At the switch end of a two-cell AA holder, each cell needs its own terminal, brought outside for soldering. That makes 100,000 pieces a year, and one shape must serve both the plus and the minus cell.

Heights are from the holder's underside. The cell axis is at 8.15 mm. The piece is pushed up from below into two grooves, 8.8 mm apart at the tight end, against a wall 1.2 mm thick and 13 mm high. A slot under that wall, 3.2 mm wide and 1 mm high, leads outside. There a 1.3 mm lead or a 0.6 mm bare wire is soldered on.

Guides in front of the piece end 1.5 mm from the wall, and a plus pip may stand out only 1 mm. On the minus side a spring with a 4.2 mm bore is soldered on. Contact force is up to 3.7 N and current 0.5 A, briefly 1.3 A. Lead tugs must not pull it out.

One stamping does everything: plate, stud and solder tag in 0.3 mm DC01 steel, nickel-plated for solder and against rust.

The plate is 9 mm wide, so it sits tight in the 8.8 mm grooves. Its top ends at 12 mm, inside the wall's height. A barb of 0.25 mm on each edge lets it slide up and bites if it is pulled down.

An embossed stud, 4 mm wide and 0.8 high, brings the contact to 1.1 mm from the wall, where a 1 mm pip still reaches it. On the minus cell the same stud centres the spring.

The tag is 2.6 mm wide and bends back through the slot with a 0.3 mm inside radius. It lies 0.4 mm above the underside, so it stays clear of whatever the holder is stuck to. It runs 7.5 mm back from the plate, which leaves 6.3 mm outside the wall, with a 1 mm hole near its end.

The bend sets that height. With the tag's top at the slot's top, at 1 mm, the inside of the bend would rise to 1.3 mm and run into the wall's square lower edge: the piece would dent that edge or stop up to 0.3 mm low. So the tag lies 0.3 mm lower. Its top is at 0.7 mm and the bend ends at 1 mm, level with the edge, and the holder needs no chamfer. The price is room for solder under the tag: 0.4 mm instead of 0.7.

The part in build123d (millimetres):

```python
"""End contact. A plate with a stud, and a solder tag bent back under the end wall. Origin: on its back, at the stud; +y is up."""

from build123d import *

BASE = (Align.CENTER, Align.CENTER, Align.MIN)
CELL_D = 14.3
HOLDER_FLOOR = 1
CELL_Z = HOLDER_FLOOR + CELL_D / 2
CONTACT_T, CONTACT_W, CONTACT_TOP, CONTACT_BEND_R = 0.3, 9, 12, 0.3
BARB_H = 0.25
BARB_L = 1.5
BARB_Z = 4
STUD_D, STUD_H = 4, 0.8  # its top lies 0.4 behind the guides, well within the shortest IEC R6 pip of 1
TAG_W, TAG_L, TAG_Z, TAG_HOLE = 2.6, 7.5, 0.4, 1  # so low that the inside of the bend ends at 1, level with the wall's lower edge
CONTACT_LOW = TAG_Z + CONTACT_T + CONTACT_BEND_R + 0.7 - CELL_Z


def stud():
    """The emboss of a contact, on a sheet that lies on z = 0: what it adds, and the hollow under it."""
    with BuildPart() as boss:
        with Locations((0, 0, CONTACT_T)):
            Cone(STUD_D / 2, STUD_D / 2 - STUD_H, STUD_H, align=BASE)
    with BuildPart() as hollow:
        Cone(STUD_D / 2, STUD_D / 2 - STUD_H, STUD_H, align=BASE)
    return boss.part, hollow.part


def barb(width, way):
    """The corners of the barb on a contact's edge; way is 1 if the contact is pushed up into its groove, -1 if down."""
    x, y = width / 2, BARB_Z - CELL_Z
    return (x, y), (x + BARB_H, y), (x, y + way * BARB_L)


boss, hollow = stud()
sole, outer_r = TAG_Z - CELL_Z, CONTACT_BEND_R + CONTACT_T
with BuildPart() as contact:
    with BuildSketch():
        Polygon(*barb(CONTACT_W, 1), align=None)
        mirror(about=Plane.YZ)
        with Locations((0, CONTACT_LOW)):
            RectangleRounded(CONTACT_W, CONTACT_TOP - CELL_Z - CONTACT_LOW, 1, align=(Align.CENTER, Align.MIN))
    extrude(amount=CONTACT_T)
    with BuildSketch(Plane.YZ) as tag:
        Polygon((CONTACT_LOW, 0), (CONTACT_LOW, CONTACT_T), (sole, CONTACT_T), (sole, -TAG_L), (sole + CONTACT_T, -TAG_L), (sole + CONTACT_T, 0), align=None)
        fillet(tag.vertices().sort_by_distance((sole, CONTACT_T))[0], outer_r)
        fillet(tag.vertices().sort_by_distance((sole + CONTACT_T, 0))[0], CONTACT_BEND_R)
    extrude(amount=TAG_W / 2, both=True)
    with Locations((0, sole, TAG_W / 2 - TAG_L)):
        Cylinder(TAG_HOLE / 2, 1, rotation=(90, 0, 0), mode=Mode.SUBTRACT)
    add(boss)
    add(hollow, mode=Mode.SUBTRACT)

result = contact.part
```
